The frame carries the four motors of a racing quadcopter and everything else hangs on it. Datum: body axis, with the motor arms at 45 degrees to X and Y.

- Motors: 155 mm out, underneath, each on four M3 screws on a 19 mm circle, at 45 degrees to its arm, with a 6 mm washer at the centre to reach from above. Each pushes up with 25 N and weighs 97 g with its propeller. The slowest hover turns at 137 Hz; keep the arms' own frequencies well away from it.
- Skins leave 91.8 mm round and 82.8 mm over flats for the hub, 10 mm for the arms and 32 mm round the motors.
- Boards: M3 studs on X and Y, 21.6 mm out. A speed controller presses a 23 x 44 mm heat spreader on the underside and sheds 45 W for 29 s.
- Four posts, 6 mm wide, on X and Y: an M3 screw at 29 mm, inner face at 32.2 mm.
- Cables up to 6.5 mm thick pass 31 mm along each arm and 11 mm to either side.

300 a year.

Stiffness decides this part, then heat. Aluminium 7075 in 6 mm sheet serves both. Routing gives the whole outline in one setting, with no tooling to pay for.

The arms taper from 9.6 to 6.5 mm. At the root 25 N bends them with 2.8 N m, or 48 MPa. With 97 g at the end they swing at an estimated 72 Hz up and down and 100 Hz sideways, below the 137 Hz of hover. They cross resonance only at low throttle.

The finished plate weighs about 170 g, so 45 W for 29 s warms it by roughly 9 K on average. Little of that heat gets far along the arms in 29 s, so the hub, about 80 g, warms by up to 19 K.

Each motor pad is 28 mm across, with an 8 mm eye over the washer. Corners have 6 mm fillets at the pads and 2 mm at the hub. If the hub kept its 45.6 mm radius beside the arms, its fillets would run 0.3 mm into the skin, at the corners of the 10 mm openings. So the hub is cut flat across each arm, 44 mm from the axis, and the fillets clear those corners by 0.2 mm. Notches 6.3 mm wide keep the posts from turning on their single screws. Eight 11 mm holes beside the arms take cables in grommets; the spare ones pass air.

The part in CadQuery (millimetres):

```python
"""Frame. The arms lie on the diagonals of the sheet."""

import math
import cadquery as cq

REACH = 155  # body axis to motor axis
BODY_R, FLAT, CROWN_R = 47.5, 43, 85
FRAME_T, FRAME_INSET, MOTOR_PAD_D, MOTOR_EYE_D, FRAME_FILLET = 6, 1.9, 28, 8, 2
HUB_FLAT = 44  # the hub is flat across each arm, so that its fillets clear the skin's corners by 0.2 mm
BEAM_W, BEAM_TIP_W = 9.6, 6.5  # the taper puts an arm's modes at 72 and 100 Hz, well under the 137 Hz of the lightest hover
WAY = (31, 11)
WAY_D = 11
STACK = 30.5  # 30.5 mm board stack, M3
M3_CLEAR = 3.4
POST_T = 6
POST_IN = 32.2
FOOT_SCREW_R = 29
MOTOR_PCD = 19  # four M3

QUARTERS = (0, 90, 180, 270)


def turned(body, angle):
    """The body, turned about the frame's axis."""
    return body.rotate((0, 0, 0), (0, 0, 1), angle)


def outline(inset):
    """The body's cross-section, so far inside the skin."""
    section = cq.Workplane("XY").circle(BODY_R - inset).extrude(FRAME_T)
    crown = cq.Workplane("XY").moveTo(CROWN_R - FLAT, 0).circle(CROWN_R - inset).extrude(FRAME_T)
    for angle in QUARTERS:
        section = section.intersect(turned(crown, angle))
    return section


flank = [(FLAT, -BEAM_W / 2), (REACH - MOTOR_PAD_D / 2 + 1, -BEAM_TIP_W / 2)]
arm = (
    cq.Workplane("XY")
    .polyline(flank + [(x, -y) for x, y in flank[::-1]])
    .close()
    .extrude(FRAME_T)
    .union(cq.Workplane("XY").moveTo(REACH, 0).circle(MOTOR_PAD_D / 2).extrude(FRAME_T))
)

frame = outline(FRAME_INSET).intersect(
    cq.Workplane("XY").polygon(4, 2 * math.sqrt(2) * HUB_FLAT).extrude(FRAME_T)
)
for angle in QUARTERS:
    frame = frame.union(turned(arm, angle + 45))

frame = (
    frame.edges("|Z")
    .filter(lambda e: REACH / 2 < math.hypot(e.Center().x, e.Center().y) < REACH)
    .fillet(6)  # where arms meet pads
)
frame = (
    frame.edges("|Z")
    .filter(lambda e: HUB_FLAT < math.hypot(e.Center().x, e.Center().y) < HUB_FLAT + 0.5)
    .fillet(FRAME_FILLET)  # where arms meet the hub
)

# notches clock the posts
notch = (
    cq.Workplane("XY", origin=(POST_IN - 0.1, 0, 0))
    .moveTo(10, 0)
    .rect(20, POST_T + 0.3)
    .extrude(FRAME_T)
    .pushPoints([(0.9, POST_T / 2 - 0.75), (0.9, 0.75 - POST_T / 2)])
    .circle(1.6)
    .extrude(FRAME_T)
)
arm_holes = (
    cq.Workplane("XY")
    .pushPoints([(WAY[0], WAY[1]), (WAY[0], -WAY[1])])
    .circle(WAY_D / 2)
    .moveTo(REACH, 0)
    .circle(MOTOR_EYE_D / 2)
    .center(REACH, 0)
    .polarArray(MOTOR_PCD / 2, 45, 360, 4)
    .circle(M3_CLEAR / 2)
    .extrude(FRAME_T)
)
for angle in QUARTERS:
    frame = frame.cut(turned(notch, angle)).cut(turned(arm_holes, angle + 45))

result = (
    frame.faces(">Z")
    .workplane(origin=(0, 0, FRAME_T))
    .polarArray(STACK / math.sqrt(2), 0, 360, 4)
    .hole(M3_CLEAR)
    .polarArray(FOOT_SCREW_R, 0, 360, 4)
    .hole(M3_CLEAR)
)
```
